- Six springs with 205 N in all clamp this disc between a fixed plate and an armature. It must hold a motor shaft against 1.9 N m.
- Datum: the face toward the fixed plate; z toward the armature.
- Plate: 39 mm across, bore 29.5, 2.8 thick. Armature: flat ground steel.
- Three spacers, 4.5 mm across, stand at radius 22 round the disc. They are 7.5 mm long, and span the disc, the armature, which is 3.8 mm thick, and an air gap of 0.2 mm.
- Hub on the shaft: 18 teeth from z −2.1 to 2.9, root radius 10, tip radius 11.5, 2.3 mm thick at the root and 1.2 at the tip. The disc slides on it.
- Up to 145 °C near the coil.
- 6,000 a year.

The spacers leave 7.5 − 3.8 − 0.2 = 3.5 mm for the disc. Any error in it goes straight into the air gap, so the disc is faced to 3.5 mm within 0.02 mm.

It is hot pressed from phenolic lining with aramid and mineral filler, whose friction is at least 0.3, and its teeth are broached. Both faces are relieved by 0.2 mm inside 33 mm, so the disc rubs only near its rim of 38.6 mm. The mean radius is then 17.9 mm, and the hold 2 × 205 × 0.3 × 0.0179 = 2.2 N m. The pressure is 205 N on 315 mm², or 0.65 MPa.

A boss of 28 mm reaches 2 mm into the plate's bore and adds tooth length, since the hub's teeth begin there. Its mouth is a funnel for them. The flanks have 0.06 mm of play, so the disc can slide.

CAD program (FreeCAD, mm):

```python
"""Friction disc."""

import math
import FreeCAD as App
import Part
from FreeCAD import Vector

LEAD = 0.5  # lead-in chamfer
DISC_T = 3.5
DISC_D = 38.6
DISC_RELIEF = (33, 0.2)  # it rubs only outside this diameter; depth
DISC_BOSS = (28, 2)  # lengthens its teeth
SPLINE_PLAY = 0.06  # on each flank
SPLINE_RELIEF = 0.2  # at tip and root
HUB_TEETH = 18
HUB_ROOT_R = 10
HUB_TIP_R = 11.5
HUB_FLANK = (1.15, 0.6)  # half a tooth at root and tip


def polar(r, angle):
    return r * math.cos(math.radians(angle)), r * math.sin(math.radians(angle))


def turned(corners, angle):
    """The corners of an outline, turned about the origin."""
    c, s = polar(1, angle)
    return [(x * c - y * s, x * s + y * c, *rest) for x, y, *rest in corners]


def repeated(corners, count):
    return [p for k in range(count) for p in turned(corners, 360 / count * k)]


def mirrored(corners):
    """Corners above the x axis, led in by their mirror images below it."""
    return [(x, -y, *rest) for x, y, *rest in reversed(corners) if y] + list(corners)


def bend(before, corner, after):
    """Where the rounding of a corner starts, passes and ends."""
    x, y, radius = corner
    here = Vector(x, y, 0)
    a, b = ((Vector(p[0], p[1], 0) - here).normalize() for p in (before, after))
    half = a.getAngle(b) / 2
    middle = (a + b).normalize()
    return [here + a * (radius / math.tan(half)), here + middle * (radius / math.sin(half) - radius), here + b * (radius / math.tan(half))]


def outline(corners):
    """A face from corners (x, y, radius)."""
    bends = [bend(corners[k - 1], corner, corners[(k + 1) % len(corners)]) for k, corner in enumerate(corners)]
    edges = []
    for last, points in zip([bends[-1], *bends], bends):
        edges.append(Part.LineSegment(last[-1], points[0]).toShape())
        edges.append(Part.Arc(*points).toShape())
    return Part.Face(Part.Wire(edges))


def ring(profile):
    points = [Vector(d / 2, 0, z) for d, z in profile]
    section = Part.Face(Part.makePolygon(points + points[:1]))
    return section.revolve(Vector(0, 0, 0), Vector(0, 0, 1), 360)


def spline_teeth(play=0, relief=0):
    """The hub's teeth; with play on their flanks and relief at tip and root, the gaps for them in the friction disc."""
    root, tip = HUB_FLANK
    wider = play - relief * (root - tip) / (HUB_TIP_R - HUB_ROOT_R)
    return repeated(mirrored([(HUB_TIP_R + relief, tip + wider, 0.3), (HUB_ROOT_R + relief, root + wider, 0.3)]), HUB_TEETH)


DISC_SPLINE = spline_teeth(SPLINE_PLAY, SPLINE_RELIEF)


def disc_blank():
    """Its boss funnels the hub's teeth in."""
    (inside, relief), (boss_d, boss_h), bore = DISC_RELIEF, DISC_BOSS, 2 * HUB_ROOT_R
    lining = [(inside - 2 * relief, relief), (inside, 0), (DISC_D, 0)]
    return ring([(bore, LEAD - boss_h), (2 * HUB_TIP_R + 1, -boss_h), (boss_d - 0.2, -boss_h), (boss_d, relief), *lining, *[(d, DISC_T - z) for d, z in reversed(lining)],
                 (bore, DISC_T - relief)])


spline = outline(DISC_SPLINE).translated(Vector(0, 0, -DISC_T)).extrude(Vector(0, 0, 2 * DISC_T))
disc = disc_blank().cut(spline)

result = disc
Part.show(result)
```
